Each of the two shoulder servos of a desk robot arm lies with its ears on the flat outer face of an upright, and this piece holds it there so that it can be swapped by undoing two nuts. The ears are 54 x 18.5 mm and 2.5 mm thick, and their holes sit on four tapered pegs that take the servo's torque; at a stall of 3.2 N m the tapers push the ears off with about 11 N at each end. The warm case, 40.5 x 20 mm, points outward from the upright with a lead grommet 6 mm wide and 2.5 mm proud on one short end and a flat lead 1.3 mm thick coming out of the grommet's end, two M3 bolts stand 15 mm either side of the case's middle, and we need 60 a year.

A frame that slips over the case and bears on both ears needs only the two bolts. It is printed solid in PETG, which stands the warm servo better than PLA, with its pocket upward.

The frame is 58 x 39 x 5 mm round a 41.1 x 20.6 mm window. Its pocket is 2.2 mm deep for ears of 2.5 mm, so they stand 0.3 mm proud. The nuts bend the frame down until it lands on the upright, and it then works as a spring on the ears. Two bars of 9.2 x 5 mm, bent 0.3 mm over 24 mm, give 3 × 2,000 × 192 / 24³ × 0.3 = 25 N at each end, against the 11 N that lifts there. How much of that is left after months of creep is to be tested.

A notch, 6.4 mm wide and 4.4 mm deep, lets through the grommet and the lead that comes out of its end. A notch 2.4 mm deep would pass the grommet alone: with the frame pushed over as far as its window allows, 0.6 + 2.4 - 2.5 = 0.5 mm would be left for a lead of 1.3 mm, which the frame would crush. The 4.4 mm leave the lead 0.3 + 4.4 - 2.5 = 2.2 mm with the frame centred, and 4 mm of the end bar behind the notch.

The part in build123d (millimetres):

```python
"""Servo clamp. Origin on the axis of the servo's shaft, 10 mm from the middle of the case; the pocket opens toward +z, where the upright is. Its bolts draw the ears onto the upright's tapered pegs."""

from build123d import *

M3_HOLE = 3.4
SERVO_L, SERVO_W = 40.5, 20
SERVO_MID = 10  # from the shaft to the middle of the case
EAR_SPAN, EAR_W, EAR_T = 54, 18.5, 2.5
WINDOW_PLAY = 0.6
WINDOW_L, WINDOW_W = SERVO_L + WINDOW_PLAY, SERVO_W + WINDOW_PLAY
CLAMP_W, CLAMP_L, CLAMP_T, CLAMP_BOLT_X, CLAMP_NOTCH = 39, 58, 5, 15, (6.4, 4.4)
CLAMP_BITE = 0.3  # the ears stand proud of the clamp's pocket

# The nuts bend the frame down until it lands on the upright; it is drawn unbent
with BuildPart() as clamp:
    with BuildSketch():
        with Locations((SERVO_MID, 0)):
            RectangleRounded(CLAMP_L, CLAMP_W, 3)
            Rectangle(WINDOW_L, WINDOW_W, mode=Mode.SUBTRACT)
            with GridLocations(0, 2 * CLAMP_BOLT_X, 1, 2):
                Circle(M3_HOLE / 2, mode=Mode.SUBTRACT)
    extrude(amount=-CLAMP_T)
    with BuildSketch():
        with Locations((SERVO_MID, 0)):
            Rectangle(EAR_SPAN + 0.4, EAR_W + 0.4)
    extrude(amount=CLAMP_BITE - EAR_T, mode=Mode.SUBTRACT)
    # Notch that passes the grommet and the lead that comes out of its end
    with Locations((SERVO_MID - WINDOW_L / 2, 0)):
        Box(CLAMP_NOTCH[1], CLAMP_NOTCH[0], 2 * CLAMP_T, align=(Align.MAX, Align.CENTER, Align.CENTER), mode=Mode.SUBTRACT)

result = clamp.part
```
